A planetary gearhead drives a bevel pinion whose shaft may lie up to 0.7 mm out of line. Between them floats a slotted bronze disc. Your part is the half that sits on the gearhead and drives this disc.

Measured forward from the gearhead's front face:
- Output shaft: 12 mm diameter, 16.4 mm long, with a 4 x 4 x 14 key centred at 9 mm that stands 1.5 mm proud.
- Disc: 30 mm diameter, from 16.8 to 21.8 mm, with four slots 6.1 mm wide, a quarter turn apart and cut through its thickness. Each runs in from the rim to a round end centred 7.2 mm from the axis, so the disc's middle is solid. This half uses two opposite slots. The pinion's half uses the other pair of slots.

Torque reaches 10 N m in both directions, at up to 250 rpm. The unit lies in a frame window 46 mm wide, open to some dirt. The part must not creep along the shaft. 120 a year.

The disc can slide only if it is driven by straight, parallel faces, so this half carries two lugs in line, 6 mm wide in the 6.1 mm slots. They stand 4.8 mm out from the hub and stop short of the disc's far face.

A 16 mm bore between the lugs leaves each 7 mm long, from radius 8 to 15. At 10 N m each takes 10 / (2 x 0.0115) = 435 N. Over 7 x 4.6 mm of contact that averages 13.5 MPa, light enough for steel sliding on bronze.

It is turned from C45, with lugs milled and keyway broached, then zinc plated. The hub is 15.6 mm long and covers the whole key, which sees 10 / 0.006 / (14 x 1.5) = 79 MPa. An M4 set screw bears on the key and stops the hub from creeping without marking the shaft.

The rear part has a hexagon 31 mm across flats for an adjustable spanner. Its corners are turned down to 34 mm, well inside the window.

The model, in CadQuery:

```python
"""Coupling. The gearhead's half of the Oldham coupling, which takes up 0.7 between the two shafts.

z runs toward the gearhead, whose front face lies at z = 141; the brief measures the other way from that face.
"""

import math

import cadquery as cq

EDGE = 0.5  # lead-in chamfers
PINION_BEARING = (12, 28, 8)
COUPLING_D, COUPLING_HEX, COUPLING_END = 30, 127, 140
DISC_X = 119
DISC_T = 5
DISC_PLAY = 0.2
LUG_W = 6
LUG_L = 4.8
LUG_BORE = 16
COUPLING_X = DISC_X + DISC_T + 2 * DISC_PLAY
COUPLING_KEYS = (111.5, 132)
SHAFT_KEY = (4, 14, 2.5, 1.8)


def turned(profile):
    """A turned piece, from the (radius, z) corners of its half section."""
    return cq.Workplane("XZ").polyline(profile).close().revolve(360, (0, 0), (0, 1))


def hub_keyway(d, key, length):
    depth = d / 2 + key[3]
    bore = cq.Workplane("XY").circle(d / 2).extrude(length)
    keyway = cq.Workplane("XY").center(depth / 2, 0).rect(depth, key[0]).extrude(length)
    return bore.union(keyway)


def lug_plan(way):
    """The lugs of the two halves stand square to each other."""
    return cq.Sketch().rect(LUG_W, COUPLING_D + 10, angle=45 - 45 * way)


def coupling_half(profile, face, way, key_x):
    """A keyed hub with a set screw on its key, and two lugs that stand that way from its face."""
    plane = cq.Workplane("XY", origin=(0, 0, face))
    lugs = plane.placeSketch(lug_plan(way)).extrude(way * LUG_L)
    around_lugs = plane.circle(COUPLING_D / 2 + 1).extrude(way * LUG_L).cut(lugs)
    set_screw = cq.Workplane("YZ", origin=(0, 0, key_x)).circle(2).extrude(COUPLING_D)
    return (
        turned(profile)
        .cut(around_lugs)
        .cut(hub_keyway(PINION_BEARING[0], SHAFT_KEY, COUPLING_END))
        .cut(set_screw)
    )


tip, end, r, bore = COUPLING_X - LUG_L, COUPLING_END, COUPLING_D / 2, PINION_BEARING[0] / 2
coupling = coupling_half([(LUG_BORE / 2, tip), (r - EDGE, tip), (r, tip + EDGE), (r, COUPLING_HEX), (r + 2, COUPLING_HEX), (r + 2, end - 2), (r, end),
                          (bore + EDGE, end), (bore, end - EDGE), (bore, COUPLING_X), (LUG_BORE / 2, COUPLING_X)], COUPLING_X, -1, COUPLING_KEYS[1])

# spanner flats
flats = (
    cq.Workplane("XY", origin=(0, 0, COUPLING_HEX))
    .transformed(rotate=(0, 0, 30))
    .circle(r + 3)
    .polygon(6, 2 * (r + 0.5) / math.cos(math.radians(30)))
    .extrude(end - COUPLING_HEX)
)

result = coupling.cut(flats)
```
